- Carries the power circuit of a 500 W supply and plugs straight into the server.
- Datum, mm: x from the case's mid-width, y from its inner end, z from its underside.
- Server socket: for a 1.57 card edge 52.6 wide, tip at y −13.2, mid-plane z 4.8. It takes 42 A at 12 V.
- Supports: M3 at (−21.3, 7.6), (25.6, 25.6), (−25.6, 108.5), (20.5, 150), (5, 95).
- Case: lips at y 0–0.8 beyond x ±27.5; side films at x ±30.3; fan at x over −8.5 from y 157.2. The board goes in from above, past a lug at x over 25.4, y over 143.5.
- Mains arrives at (−20.5, 151.8). Mains and output stay 6.4 apart.
- Air at up to 40 °C enters at y 0.
- 300,000 a year.

With the output contacts on the board itself, the 42 A crosses no extra joint. FR4 1.6 mm thick suits the socket, and four layers of heavy copper carry the current. The tip is bevelled at 20° over 1.1 mm to enter the contacts.

Mains comes in at the rear and output leaves at the front, so the circuit runs along the board and the transformer forms the border. Its mains pins at y 65.5 and output pins at y 36.5 are 29 mm apart, which leaves room for the 6.4 mm barrier.

The board is 60 mm wide, 0.3 mm clear of each side film. Its shoulders start at y 1, just behind the case's lips. The right rear corner is cut off from x 25 and y 143.2, so the board passes the lug on its way down. Inside corners have the router's 1 mm radius. Lead holes are 0.3 mm larger than the leads.

The part in FreeCAD (millimetres):

```python
"""Main board. x and y are the case's; z = 0 is the board's underside, which lies at z 4 in the case."""

import math
import FreeCAD as App
import Part
from FreeCAD import Vector

M3 = 3
STANDOFFS = [(-21.3, 7.6), (25.6, 25.6), (-25.6, 108.5), (20.5, 150), (5, 95)]
BOARD_T, BOARD_W, BOARD_Y = 1.6, 60, (1, 154.5)  # width and length
EDGE_W, EDGE_L, BEVEL, BEVEL_ANGLE = 52.6, 13.2, 1.1, 20  # card edge for a 1.57 socket
BOARD_NOTCH, BOARD_EAR = (25, 143.2), (-9, 157)
BOARD_R = 1  # the main board's routed corners
CONTROL_X = -28.2
HEADER_NETS = "PRESENT PSON PSOK ALERT SCL SDA ADDR IMON +12VSB GND VSB VF GND TEMP ENA ACOK FBK FBA".split()
HEADER_PITCH = 2
HEADER_REACH = 3.4
PRIMARY_X = 2
PRIMARY_PINS = "HB HO - - - OPTO ISEN VCC DIS ISNS VSENSE PG PGND LO BOP".split()  # three pins are left out beside the floating pair
PRIMARY_NETS = [net for net in PRIMARY_PINS if net != "-"]
PRIMARY_PITCH, PRIMARY_REACH = 1.27, 2.6
SINK_X = 18
SINK_PLATE = 5
SINKS = {"Boost heat sink": (119.5, 47), "Half-bridge heat sink": (81, 24)}  # middle and length along y
SINK_PIN = 2
SINK_PIN_END = 4
FUSE_PITCH = 7.6
MAINS_PITCH = 7.92
TO220_LEADS = [(-3.6, 2.54), (-7.5, 0), (-3.6, -2.54)]  # pins 1 to 3, with the back toward +x
ON_BOARD = {
    "Output choke": (2, [(x, 7.8) for x in (-10, -6.5, 6.5, 10)], [(14.8, 12.3)]),
    "Output capacitor": (0.6, [(2.5, 0), (-2.5, 0)], [(-9, 9.5)]),
    "Transformer": (1.8, [(1.5, 18), (-4.5, 18)] + [(x, -11) for x in (-12.5, -9.3, -3.2, 0, 3.2, 9.3, 12.5)], [(13.5, 47.5)]),
    "Standby transformer": (0.8, [(x, 11.5) for x in (6.5, 1.5, -3.5, -6.5)] + [(-3, -3.5), (3, -3.5)], [(-12.5, 53)]),
    "Bulk capacitor": (1.6, [(5, 0), (-5, 0)], [(-14.5, 88)]),
    "Boost choke": (1.2, [(3, 10), (3, -10)], [(0.5, 126)]),
    "Filter choke": (1, [(7, 3), (7, -3), (-7, 3), (-7, -3)], [(-19.2, 128.7)]),
    "Fuse": (0.8, [(0, 0), (0, FUSE_PITCH)], [(-11.3, 145.6)]),
    "Mains connector": (1.4, [(MAINS_PITCH / 2, 0), (-MAINS_PITCH / 2, 0)], [(-20.5, 151.8)]),  # live, neutral
    "Bridge rectifier": (1.2, [(-3.9, y) for y in (7.62, 2.54, -2.54, -7.62)], [(SINK_X, 131.5)]),
    "Boost diode": (0.8, TO220_LEADS[::2], [(SINK_X, 102)]),
    "Boost MOSFET": (0.8, TO220_LEADS, [(SINK_X, 114)]),
    "MOSFET": (0.8, TO220_LEADS, [(SINK_X, 87), (SINK_X, 75)]),
    "Solder pin": (SINK_PIN, [(0, 0)], [(SINK_X + SINK_PLATE / 2, y + s * (n / 2 - SINK_PIN_END)) for y, n in SINKS.values() for s in (-1, 1)]),
    "Pin header": (0.5, [(HEADER_REACH, k * HEADER_PITCH) for k in range(len(HEADER_NETS))], [(CONTROL_X + BOARD_T, 13)]),
    "Primary header": (0.4, [(PRIMARY_REACH, PRIMARY_PINS.index(net) * PRIMARY_PITCH) for net in PRIMARY_NETS], [(PRIMARY_X + BOARD_T, 69.5)]),
}
LEAD_PLAY = 0.3


def polygon_face(points):
    return Part.Face(Part.makePolygon(points + points[:1]))


def board_outline():
    x, tongue, (front, rear) = BOARD_W / 2, EDGE_W / 2, BOARD_Y
    return polygon_face([Vector(px, py, 0) for px, py in [
        (-tongue, -EDGE_L), (tongue, -EDGE_L), (tongue, front), (x, front), (x, BOARD_NOTCH[1]), BOARD_NOTCH, (BOARD_NOTCH[0], rear),
        (BOARD_EAR[0], rear), BOARD_EAR, (-x, BOARD_EAR[1]), (-x, front), (-tongue, front),
    ]])


def hole(x, y, d):
    return Part.makeCylinder(d / 2, BOARD_T + 2, Vector(x, y, -1))


rise = BEVEL * math.tan(math.radians(BEVEL_ANGLE))
bevels = [
    polygon_face([Vector(-EDGE_W, y, z) for y, z in points]).extrude(Vector(2 * EDGE_W, 0, 0))
    for points in (
        [(-EDGE_L, 0), (BEVEL - EDGE_L, 0), (-EDGE_L, rise)],
        [(-EDGE_L, BOARD_T), (-EDGE_L, BOARD_T - rise), (BEVEL - EDGE_L, BOARD_T)],
    )
]
board = board_outline().extrude(Vector(0, 0, BOARD_T))
corners = [edge for edge in board.Edges if edge.BoundBox.ZLength > BOARD_T / 2]
board = board.makeFillet(BOARD_R, corners).cut(bevels)

holes = [hole(x, y, M3 + 0.2) for x, y in STANDOFFS]
for d, leads, places in ON_BOARD.values():
    holes += [hole(px + lx, py + ly, d + LEAD_PLAY) for px, py in places for lx, ly in leads]
board = board.cut(holes)

result = board
Part.show(result)
```
